Design the driven-from-outside gear of a tractor hydraulic pump, together with its shaft. Measured from the middle of the gear, sealing plates rub on its faces at ±11 mm, and bushes of 18 mm bore support it from 16.1 to 36.1 mm on both sides; at the rear there is room to 37.9 mm. In front a lip seal for an 18 mm shaft sits at 37.2 to 44.2 mm. A coupling with a 6 × 12 × 16 straight-sided spline follows, needing full form from 53.7 mm to the shaft end at 77.4, ring grooves 15 mm in diameter and 1.4 wide starting at 53.7 and 73.0, and an M6 end thread. The gear turns in a 39 mm bore and meshes with an equal gear at 33 mm centres; together they must displace 13.5 to 14.5 cm³ a turn. It carries 42 N m, 66 at peaks, and 11 kN of side load, 17 at peaks, at up to 3,000 rev/min in oil. The hobs available cut involutes only. 20,000 a year.

Ten teeth of module 3 give tall tooth spaces: with 38.94 mm tips the pair displaces 13.9 cm³ a turn. A profile shift of 0.59 avoids undercut, which starts below 0.42, and the contact ratio is still 1.1.

Gear and shaft are one forging in 20MnCr5. Only 4 mm of metal lies between the 18 mm journal and the tooth roots, too little for a keyed gear. The blank is turned and hobbed, then case-hardened to 60 HRC, because faces, journals and flanks all rub. Grinding finishes them, so rounded undercuts at the gear faces give the wheel room to run out.

The journals are 17.97 mm and run right through the bushes. Past the seal's lips a cone drops to the 15.95 mm spline and leads them on without damage. The spline is milled, with a 10 mm radius where the cutter leaves. At 66 N m its 11.95 mm root, weakened by the M6 hole, sees about 210 MPa in torsion, which this steel bears.

The model, in CadQuery:

```python
"""Drive gear."""

import math
import cadquery as cq

MODULE, TEETH, SHIFT, PRESSURE_ANGLE = 3, 10, 0.59, 20  # 0.26 of backlash, as pressure pushes the gears together
CHAMBER_D, TIP_PLAY, GEAR_W = 39, 0.06, 22
JOURNAL_D, JOURNAL_L = 17.97, 26  # 18 f7, right through the bush
UNDERCUT_D, UNDERCUT_W, UNDERCUT_R = 17.4, 2.5, 0.8  # DIN 509 E 0.8 x 0.3
CENTRE_HOLE_D, END_CHAMFER = 4, 0.8
TIP_D = CHAMBER_D - TIP_PLAY
BASE_R, ROOT_R = MODULE * TEETH / 2 * math.cos(math.radians(PRESSURE_ANGLE)), MODULE * (TEETH / 2 + SHIFT - 1.25)
SPLINES, SPLINE_ROOT_D, SPLINE_D, SPLINE_W, SPLINE_ROOT_R = 6, 11.95, 15.95, 3.45, 0.5
SHAFT_END, SPLINE_FROM, RUN_OUT_R = 35.5, 11.8, 10
LEAD_FROM, LEAD_TO = 2.2, 5  # cone that leads the seal's lips onto their track
RING_GROOVES, RING_GROOVE_D, RING_GROOVE_W = (11.8, 31.1), 15, 1.4
END_THREAD, END_TAPPED, END_DRILLED, END_SINK_D = 6, 10, 15, 7.5  # M6 in a 60 degree centre
TAP_DRILL = {6: 5, 8: 6.8, 10: 8.5}
DRILL_POINT = 140
COVER_T = 21.5
BOSS_H = 4.5
PLATE_T = 4.8
FILM, FLOAT = 0.03, 0.07  # oil between gear and plate, which pressure thins to 0.01, and the gap behind the plate
STACK = GEAR_W + 2 * (FILM + PLATE_T + FLOAT)
GEAR_Z = -COVER_T - BOSS_H - STACK / 2


def tan(degrees):
    return math.tan(math.radians(degrees))


def polar(r, degrees):
    return r * math.cos(math.radians(degrees)), r * math.sin(math.radians(degrees))


def point(d):
    """The length of a drill's point."""
    return d / 2 / tan(DRILL_POINT / 2)


def involute(roll):
    """A point of the flank above the tooth gap on +x; roll is in radians."""
    half_tooth = math.degrees((math.pi / 2 + 2 * SHIFT * tan(PRESSURE_ANGLE)) / TEETH + tan(PRESSURE_ANGLE)) - PRESSURE_ANGLE
    return polar(BASE_R * math.hypot(1, roll), 180 / TEETH - half_tooth + math.degrees(roll - math.atan(roll)))


def tooth_gap():
    """The room between two teeth, about +x."""
    flank = [involute(0.15 + 0.125 * k) for k in range(8)]
    lower = [(x, -y) for x, y in reversed(flank)]
    return (
        cq.Workplane("XY")
        .moveTo(*lower[-1])
        .threePointArc((ROOT_R, 0), flank[0])
        .spline(flank[1:], includeCurrent=True)
        .lineTo(CHAMBER_D, 0)
        .lineTo(*lower[0])
        .spline(lower[1:], includeCurrent=True)
        .close()
        .extrude(GEAR_W / 2, both=True)
    )


def journal(side):
    """(r, z) of a short journal, from the gear's tip to the centre hole; z = 0 is the middle of the gear."""
    r, face, end = JOURNAL_D / 2, GEAR_W / 2, GEAR_W / 2 + JOURNAL_L
    points = [(TIP_D / 2, face), (UNDERCUT_D / 2, face), (UNDERCUT_D / 2, face + UNDERCUT_W - 1), (r, face + UNDERCUT_W),
              (r, end - END_CHAMFER), (r - END_CHAMFER, end), (CENTRE_HOLE_D / 2, end), (0, end - CENTRE_HOLE_D / 2 / tan(30))]
    return [(r, side * z) for r, z in points]


def spline_gap():
    """The room between two splines, about +x."""
    half = 180 / SPLINES
    x, y = polar(SPLINE_ROOT_D / 2, half - math.degrees(math.asin(SPLINE_W / SPLINE_ROOT_D)))
    outer_x = JOURNAL_D / 2
    outer_y = outer_x * tan(half) - SPLINE_W / 2 / math.cos(math.radians(half))
    return (
        cq.Sketch()
        .arc((x, -y), (SPLINE_ROOT_D / 2, 0), (x, y))
        .segment((x, y), (outer_x, outer_y))
        .segment((outer_x, outer_y), (outer_x, -outer_y))
        .segment((outer_x, -outer_y), (x, -y))
        .assemble()
        .vertices("<X")
        .fillet(SPLINE_ROOT_R)
    )


r, root, end = SPLINE_D / 2, SPLINE_ROOT_D / 2, SHAFT_END - GEAR_Z
front = [*journal(1)[:4], (JOURNAL_D / 2, LEAD_FROM - GEAR_Z), (r, LEAD_TO - GEAR_Z), (r, end - END_CHAMFER), (r - END_CHAMFER, end), (0, end)]
gear = (
    cq.Workplane("XZ")
    .polyline([*journal(-1)[::-1], *front])
    .close()
    .revolve(360, (0, 0, 0), (0, 1, 0))
    .edges("%CIRCLE")
    .filter(lambda e: math.dist((e.radius(), abs(e.Center().z)), (UNDERCUT_D / 2, GEAR_W / 2)) < 0.01)
    .fillet(UNDERCUT_R)
)

gap = tooth_gap()
for k in range(TEETH):
    gear = gear.cut(gap.rotate((0, 0, 0), (0, 0, 1), (k + 0.5) * 360 / TEETH))

# splines, with their run-out
section = spline_gap()
start = cq.Workplane("XY", origin=(0, 0, SPLINE_FROM - GEAR_Z))
run_out = start.placeSketch(section).revolve(45, (root + RUN_OUT_R, 0, 0), (root + RUN_OUT_R, -1, 0), combine=False)
gap = start.placeSketch(section).extrude(SHAFT_END - SPLINE_FROM, combine=False).union(run_out)
for k in range(SPLINES):
    gear = gear.cut(gap.rotate((0, 0, 0), (0, 0, 1), k * 360 / SPLINES))

for z in RING_GROOVES:
    groove = (
        cq.Workplane("XY", origin=(0, 0, z - GEAR_Z))
        .circle(RING_GROOVE_D / 2 + 1)
        .circle(RING_GROOVE_D / 2)
        .extrude(RING_GROOVE_W)
    )
    gear = gear.cut(groove)

# blind hole in the end, with its drill point, thread and countersink
drill_d = TAP_DRILL[END_THREAD]
end_hole = (
    cq.Workplane("XZ", origin=(0, 0, end))
    .polyline([
        (0, 0),
        (END_SINK_D / 2, 0),
        (END_THREAD / 2, -(END_SINK_D - END_THREAD) / 2 / tan(30)),
        (END_THREAD / 2, -END_TAPPED),
        (drill_d / 2, -END_TAPPED),
        (drill_d / 2, -END_DRILLED),
        (0, -END_DRILLED - point(drill_d)),
    ])
    .close()
    .revolve(360, (0, 0, 0), (0, 1, 0))
)

result = gear.cut(end_hole)
```
